This is the rounded outer skin of a cabinet's door, 250 a year at 10 to 40 °C, sharing the product's 15,000 euros of tooling. From the centreline, the bench and the cabinet's face, it surrounds a steel liner 403 mm wide and 18 to 388 mm high, leaning in 23 degrees a side above 285 mm, its back 4 mm out. A flap from 257.5 to 345.5 mm high, 194 mm wide at its foot, shuts with its back 61 mm out over a window that starts at 269 mm, on 3 mm arms 40 mm to either side that pivot 245.5 mm up and 66 mm out; a push latch of 12 x 9 mm, centred at 340 mm, reaches 58 mm out to hold it shut; a 120 x 93 mm bezel centred at 148 mm frames a touchscreen glass of 86 x 66 mm centred at 152.5 mm, and is held by four M3 studs 100 x 68 mm apart; and a snap-in handle for a 99 x 18 mm hole in a flat 2.4 mm panel, 187.5 mm right and 195 mm up, takes 40 N. Eight ABS blocks, cemented inside the rim, are screwed to the liner. Above the door, from 398 to 566 mm high, a cover carries on the same face.

A large rounded skin at 250 a year suits vacuum forming, which needs one single-sided tool; an injection mould this size would eat the tooling money. The ABS is then routed and painted.

The wall is 2.4 mm, the panel that the handle's barbs grip. Forming thins the sheet: the skin has about 1.4 times the area of its outline, so 2.4 mm sheet would end near 2.4 / 1.4 = 1.7 mm. It must start as 3.5 mm sheet, for 3.5 / 1.4 = 2.5 mm on average. The wall will still vary, so measure it at the handle's seat on the first shells, and correct the sheet's thickness if the barbs don't grip. The face is a dome of 1,100 mm radius, bevelled by 38 degrees at the sides, where the handle needs a flat seat. The rim has 3 degrees of draft to leave the tool.

Two recesses take what must not stick out. The upper floor lies 56 mm out, 5 mm behind the shut flap. The lower one is 126 x 100 mm for the bezel. Slots of 5 mm give each flap arm 1 mm a side, and an 89 x 69 mm opening clears the glass by 1.5 mm.

Inside, the rim stays 1 mm off the liner, because ABS moves more than steel: about 410 x 0.00007 x 15 K = 0.4 mm.

The model, in build123d:

```python
"""Door shell, lying on its back: x from the centreline, y up from the bench, z out from the cabinet's face."""

from functools import cache
from math import radians, sin, tan
from build123d import *

clear3 = 3.4
half = 203
shoulder = 285
roof = 564
lean = 23
gap, overhang, wall, rim_draft = 4, 2, 2.4, 3
door_rim, cover_rim = (15, 391, 22, 9), (398, roof + overhang, 7, 16)  # bottom, top and their corner radii
crown_r, crown_z, crown_depth = 1100, 252, 73
rim_depth, bevel, blend_r, edge_r = 18, 38, 60, 5.5
window_floor, screen_floor = 56, 50.5
door_recesses = [([(102, 254, 11), (74, 350, 11)], window_floor, 10), ([(63, 98, 7), (63, 198, 7)], screen_floor, 10)]
handle_x, handle_z, handle_hole = 187.5, 195, (99, 18, 3.5)
window = [(84, 269, 5), (67, 332, 5)]
screen_z = 148
screen_glass = (86, 66)
screen_rise = 4.5
screen_studs = [(x, y) for x in (-50, 50) for y in (-34, 34)]
arm_x = 40
slot_w = 5
slot_end = 238.5
latch_z = 340


def edge_x(height, width=half):
    """Half the width at a height."""
    return width - max(height - shoulder, 0) * tan(radians(lean))


def rounded(corners, inset=0):
    """A polygon of (x, y, corner radius)."""
    with BuildSketch() as shape:
        Polygon(*[c[:2] for c in corners], align=None)
        for x, y, *radius in corners:
            if any(radius):
                fillet(shape.vertices().sort_by_distance((x, y, 0))[0], radius[0])
        if inset:
            offset(amount=-inset, kind=Kind.INTERSECTION)
    return shape.sketch


def mirrored(corners, inset=0):
    """The same from its right half."""
    return rounded([*corners, *[(-x, *rest) for x, *rest in reversed(corners)]], inset)


def gable(low, high, low_r=0, high_r=0, inset=0, width=half, knee_r=3):
    """The cabinet's outline between two heights."""
    knee = [(width, shoulder, knee_r)] if low < shoulder < high else []
    return mirrored([(edge_x(low, width), low, low_r), *knee, (edge_x(high, width), high, high_r)], inset)


def rim(sizes, inset=0):
    return gable(*sizes, inset, half + overhang, 20)


def disc(d, z0, z1, places=((0, 0),), mode=Mode.ADD):
    with Locations(*[(x, y, (z0 + z1) / 2) for x, y in places]):
        Cylinder(d / 2, z1 - z0, mode=mode)


@cache
def crown(inset):
    """The face that door and cover share: a shallow dome, bevelled toward the rim."""
    with BuildPart() as dome:
        with BuildSketch(Plane.XY.offset(-10)):
            add(gable(door_rim[0], cover_rim[1], 0, 0, inset / sin(radians(bevel)), half + overhang, 0))
        extrude(amount=90)
        draft(dome.faces().filter_by(Axis.Z, reverse=True), Plane.XY.offset(rim_depth), 90 - bevel)
        with Locations((0, crown_z, crown_depth - crown_r)):
            Sphere(crown_r - inset, rotation=(90, 0, 0), mode=Mode.INTERSECT)
        fillet(dome.edges().filter_by_position(Axis.Z, -9, 99), blend_r - inset)
    return dome.part


def drafted(outline, level, angle, skirt=0):
    with BuildPart() as prism:
        with BuildSketch(Plane.XY.offset(level - skirt)):
            add(outline)
        extrude(amount=72 + skirt)
        draft(prism.faces().filter_by(Axis.Z, reverse=True), Plane.XY.offset(level), angle)
    return prism.part


def brow(form):
    """The edges where a form's sides meet its face."""
    foot = form.vertices().sort_by(Axis.Z)[0].Z + 0.1
    stands = lambda shape: min(v.Z for v in shape.vertices()) < foot
    return [e for f in form.faces().filter_by(stands) for e in f.edges() if not stands(e)]


def shell_form(sizes, recesses, inset, skirt=0):
    """Door or cover as a solid: its outside, or with inset = wall its inside."""
    with BuildPart() as form:
        add(crown(inset))
        for corners, level, slope in recesses:
            recess = drafted(mirrored(corners, -inset * tan(radians(45 - slope / 2))), level - inset, -slope)
            add(recess.fillet(3 + inset, recess.edges().group_by(Axis.Z)[0]), mode=Mode.SUBTRACT)
        fillet([e for f in form.faces() for w in f.inner_wires() for e in w.edges()], edge_r + 1 - inset)
        add(drafted(rim(sizes, inset), gap, rim_draft, skirt), mode=Mode.INTERSECT)
        fillet(brow(form.part), edge_r - inset)
    return form.part


def skin(outer, inner):
    """The wall between two forms, open at the back."""
    (back, *face), (mouth, *lining) = (f.faces().sort_by(lambda s: max(v.Z for v in s.vertices())) for f in (outer, inner))
    return Solid(Shell([*face, *lining, Face(back.outer_wire(), [mouth.outer_wire()])]))


def door_openings():
    """The window with its latch notch and arm slots, and the screen's opening."""
    with BuildSketch() as openings:
        add(mirrored(window))
        with Locations((0, latch_z - 4)):
            RectangleRounded(15, 20, 3)
        for x in (-arm_x, arm_x):
            with Locations((x, slot_end + 20)):
                SlotOverall(40, slot_w, rotation=90)
        with Locations((0, screen_z + screen_rise)):
            RectangleRounded(screen_glass[0] + 3, screen_glass[1] + 3, 3.5)
    return openings.sketch


handle_place = Pos(handle_x, handle_z, rim_depth + (half + overhang - handle_x) * tan(radians(bevel))) * Rot(0, bevel, 90)

with BuildPart() as shell:
    add(skin(*(shell_form(door_rim, door_recesses, inset) for inset in (0, wall))))
    extrude(door_openings(), crown_depth + 1, mode=Mode.SUBTRACT)
    disc(clear3, 0, crown_depth, [(x, screen_z + y) for x, y in screen_studs], Mode.SUBTRACT)
    with BuildSketch(handle_place):
        RectangleRounded(*handle_hole)
    extrude(amount=2 * wall, both=True, mode=Mode.SUBTRACT)

result = shell.part
```
